The armature of a 30 V motor needs an axle for 4,100 rpm in both directions and 36 mN m at peak. With distances from the mounting face, oiled bronze bushes of 3 mm bore support it from 3.3 mm ahead to 2.7 mm behind, and from 43 to 47 mm behind. Pressed on between them are a sheet stack (3.02 mm bore, 7.6 to 30.6 mm behind), an insulator of 3.075 mm bore at each end of it and a commutator (3.02 mm bore, 34.9 to 42.4 mm behind), and next to each bush a PTFE thrust washer of 2.9 mm bore (2.9 to 3.4 and 42.4 to 42.9 mm behind); a brass pinion of 2.48 mm bore sits 4.4 to 8.8 mm ahead and is pushed sideways with 16 N by a wheel that meshes from 4.8 to 8.8 mm ahead, so in the middle 6.8 mm ahead. Yearly need: 200,000.

Parts pressed on between two bearings must first pass over a journal without scratching it. I grind the journals to 2.97 mm, which gives 0.03 mm of play in the bushes, and raise a knurl to 3.1 mm between them, from 4 to 41 mm behind the face. Stack, insulators and commutator slide over the journal and bite only on the knurl. The soft thrust washers grip the plain shaft beyond its ends, 0.07 mm tight.

The pinion's seat steps down to 2.5 mm, 0.02 mm tight, so the pinion can be pressed on last, from outside. A short cone leads down to it. At the foot of the seat 16 N × 2.4 mm bends the shaft with 25 N/mm², which is little.

Stainless 420 hardens for the bushes and doesn't rust in a damp box. The blank is cut from wire and the seat extruded in one blow, so almost nothing is turned away; knurling, hardening and grinding follow.

The part in CadQuery (millimetres):

```python
"""Rotor shaft."""

import cadquery as cq

LEAD_IN = 0.3
BUSH_PLAY = 0.03
PINION_1_Z, PINION_1_L = 4.4, 4.4
BUSH_BORE, SHAFT_TIP_D, SHAFT_REAR = 3, 2.5, -48.3
KNURL_D = 3.1
KNURL_FROM = -41
KNURL_TO = -4
SHAFT_D = BUSH_BORE - BUSH_PLAY

r, crest, tip, end = SHAFT_D / 2, KNURL_D / 2, SHAFT_TIP_D / 2, PINION_1_Z + PINION_1_L
shaft = (
    cq.Workplane("XZ")
    .polyline([
        (0, SHAFT_REAR), (r - 0.2, SHAFT_REAR), (r, SHAFT_REAR + 0.2),
        (r, KNURL_FROM), (crest, KNURL_FROM), (crest, KNURL_TO), (r, KNURL_TO),
        (r, PINION_1_Z - 0.7), (tip, PINION_1_Z),
        (tip, end - LEAD_IN), (tip - 0.15, end), (0, end),
    ])
    .close()
    .revolve(360, (0, 0, 0), (0, 1, 0))
)

result = shaft
```
